The frame of a robot's hand: it holds four finger actuators and a circuit board, and hangs from the wrist. One pattern should make left and right hands.

Datum: the wrist's face and centre; depths run toward the fingers, x toward the back of the hand.
- Wrist: four M3 screws at x = ±6, y = ±9; a 3 mm cable enters at the centre.
- Actuators: 12 x 12 x 56 mm, at y = ±10.5 and ±31.5, x = -8, noses at depth 81. Each pushes and pulls 100 N along its length. Their leads leave at the wrist end.
- Knuckles: four feet on the end face at depth 87, in line with the actuators, each with two M2 screws at x = 5, 11.2 mm apart.
- Board: 52 x 46 mm, centred at depth 53 on the back; two M2 screws at y = ±21.
- Thumb: two 1.6 mm leads run from the board to it, and leave at the palm's side at depth 20; which side depends on the hand.
- Covers on both faces.
- Payload 3 kg at depth 65.
- 120 a year.

Actuators on one face and the board on the other suggest a plate pocketed from both sides. It is 82 mm wide, 87 mm long and 24 mm thick, milled from 6061-T6 and painted. The outline is symmetrical, so turning the piece round gives the other hand.

Each actuator lies in a pocket 12.2 mm wide and 56.1 mm long. The pocket's ends take the 100 N directly, with 0.05 mm of play at each end and no screws. A coat of paint is about as thick as that play, so the pockets and the threads are masked before painting. Slots lead the rods out to the knuckles. The board's pocket is 8 mm deep, and a 4 mm web remains between the two sides.

Ribs 8.8 mm wide stand between the outer and inner pockets, at y = ±21. The board's screws and the front cover's M2 threads go into them. At the wrist end a cross channel collects the leads, and a slot through the web takes them to the board. There the outline narrows to 36 mm. The channel is open at both ends, so the thumb's leads can leave on either hand.

The model, in FreeCAD:

```python
"""Palm. The fingers point to -z. The wrist's face is at z = -55, with its centre at x = y = 0, so a depth d lies at z = -55 - d."""

import math
import FreeCAD as App
import Part
from FreeCAD import Vector

PITCH = {2: 0.4, 3: 0.5}
FAR = 700  # beyond any piece
X = Vector(1, 0, 0)
Z = Vector(0, 0, 1)


def mirrored(half):
    """A whole outline from its right half, listed from the bottom up."""
    return [*half, *((-u, *rest) for u, *rest in reversed(half) if u)]


def outline(corners):
    """A face through corners (y, z) or (y, z, radius)."""
    points, runs = [Vector(0, c[0], c[1]) for c in corners], []
    for k, here in enumerate(points):
        radius = corners[k][2] if len(corners[k]) > 2 else 0
        if not radius:
            runs.append((here,))
            continue
        back = (points[k - 1] - here).normalize()
        on = (points[(k + 1) % len(points)] - here).normalize()
        half = back.getAngle(on) / 2
        reach = radius / math.tan(half)
        middle = here + (back + on).normalize() * (radius / math.sin(half) - radius)
        runs.append((here + back * reach, middle, here + on * reach))
    edges = []
    for run, following in zip(runs, [*runs[1:], runs[0]]):
        if len(run) == 3:
            edges.append(Part.Arc(*run).toShape())
        if (following[0] - run[-1]).Length > 1e-6:
            edges.append(Part.LineSegment(run[-1], following[0]).toShape())
    return Part.Face(Part.Wire(edges))


def rect(u0, u1, v0, v1, radius=0):
    return outline([(u0, v0, radius), (u1, v0, radius), (u1, v1, radius), (u0, v1, radius)])


def slot(a, b, width):
    a, b = Vector(0, *a), Vector(0, *b)
    along = (b - a).normalize() * (width / 2)
    side = X.cross(along)
    return Part.Face(Part.Wire([
        Part.LineSegment(a - side, b - side).toShape(),
        Part.Arc(b - side, b + along, b + side).toShape(),
        Part.LineSegment(b + side, a + side).toShape(),
        Part.Arc(a + side, a - along, a - side).toShape(),
    ]))


def prism(face, start=-FAR, end=FAR):
    """Extrudes a face between two levels of x."""
    return face.translated(X * start).extrude(X * (end - start))


def tap(points, into, size, depth):
    """Blind threads, with the tap drill three pitches deeper."""
    pitch = PITCH[size]
    core, floor = (size - pitch) / 2, depth + 3 * pitch
    holes = []
    for point in points:
        thread = Part.makeCylinder(size / 2, depth, point, into)
        drilled = Part.makeCylinder(core, floor - depth, point + into * depth, into)
        tip = Part.makeCone(core, 0, 0.6 * core, point + into * floor, into)
        holes.append(thread.multiFuse([drilled, tip]).removeSplitter())
    return holes


HAND_BOLTS = [(6, 9), (-6, 9), (-6, -9), (6, -9)]
FINGERS = {"index": -31.5, "middle": -10.5, "ring": 10.5, "little": 31.5}
KNUCKLE = (3, -156)
PALM_X = (-14, 10)
PALM_Z = (-142, -55)
PALM_HALF = 41
FINGER_PUSH = 11  # the actuator's lever
FINGER_ACTUATOR = (12, 56)
ACTUATOR_NOSE = -136
LEAD_NOTCH = 5.4
LEAD_CHANNEL_Z = -75
PAD_SCREWS = [(y, z) for y in (-21, 21) for z in (-88, -128)]
BACK_SCREWS = [(y, z) for y in (-34, 34) for z in (-84, -132)]
HAND_BOARD, HAND_BOARD_Z, HAND_BOARD_X = (52, 46), -108, 2
HAND_BOARD_SCREWS = [(21, HAND_BOARD_Z), (-21, HAND_BOARD_Z)]
KNUCKLE_SCREWS = [(2, -5.6), (2, 5.6)]


def palm_plan():
    return outline(mirrored([(PALM_HALF, PALM_Z[0], 3), (PALM_HALF, -74, 12), (22, -62, 8), (18, PALM_Z[1])]))


def make_palm():
    size, length = FINGER_ACTUATOR
    rod_x = KNUCKLE[0] - FINGER_PUSH
    palm = prism(palm_plan(), *PALM_X)
    cuts = []
    for y in FINGERS.values():
        cuts += tap([Vector(KNUCKLE[0] + u, y + v, PALM_Z[0]) for u, v in KNUCKLE_SCREWS], Z, 2, 5)
        cuts.append(prism(rect(y - size / 2 - 0.1, y + size / 2 + 0.1, ACTUATOR_NOSE - 0.05, ACTUATOR_NOSE + length + 0.05, 2), -FAR, rod_x + size / 2))
        cuts.append(prism(rect(y - 3, y + 3, PALM_Z[0], ACTUATOR_NOSE + 1), -FAR, rod_x + 3.5))
        cuts.append(prism(rect(y - LEAD_NOTCH / 2, y + LEAD_NOTCH / 2, ACTUATOR_NOSE + length - 1, LEAD_CHANNEL_Z), -FAR, rod_x + 3.5))
    cuts.append(prism(rect(-HAND_BOARD[0] / 2 - 1, HAND_BOARD[0] / 2 + 1, HAND_BOARD_Z - HAND_BOARD[1] / 2 - 1, HAND_BOARD_Z + HAND_BOARD[1] / 2 + 1, 4), HAND_BOARD_X, FAR))
    cuts.append(prism(slot((-45, LEAD_CHANNEL_Z), (45, LEAD_CHANNEL_Z), 6), -FAR, -2))
    cuts.append(prism(slot((0, -70), (0, -86), 8), -2, FAR))
    cuts.append(Part.makeCylinder(4, 16, Vector(0, 0, PALM_Z[1]), -Z))
    cuts += tap([Vector(x, y, PALM_Z[1]) for x, y in HAND_BOLTS], -Z, 3, 7)
    cuts += tap([Vector(PALM_X[0], y, z) for y, z in PAD_SCREWS], X, 2, 5)
    cuts += tap([Vector(PALM_X[1], y, z) for y, z in BACK_SCREWS], -X, 2, 5)
    cuts += tap([Vector(HAND_BOARD_X, y, z) for y, z in HAND_BOARD_SCREWS], -X, 2, 5)
    for tool in cuts:
        palm = palm.cut(tool)
    return palm.removeSplitter()


result = make_palm()
Part.show(result)
```
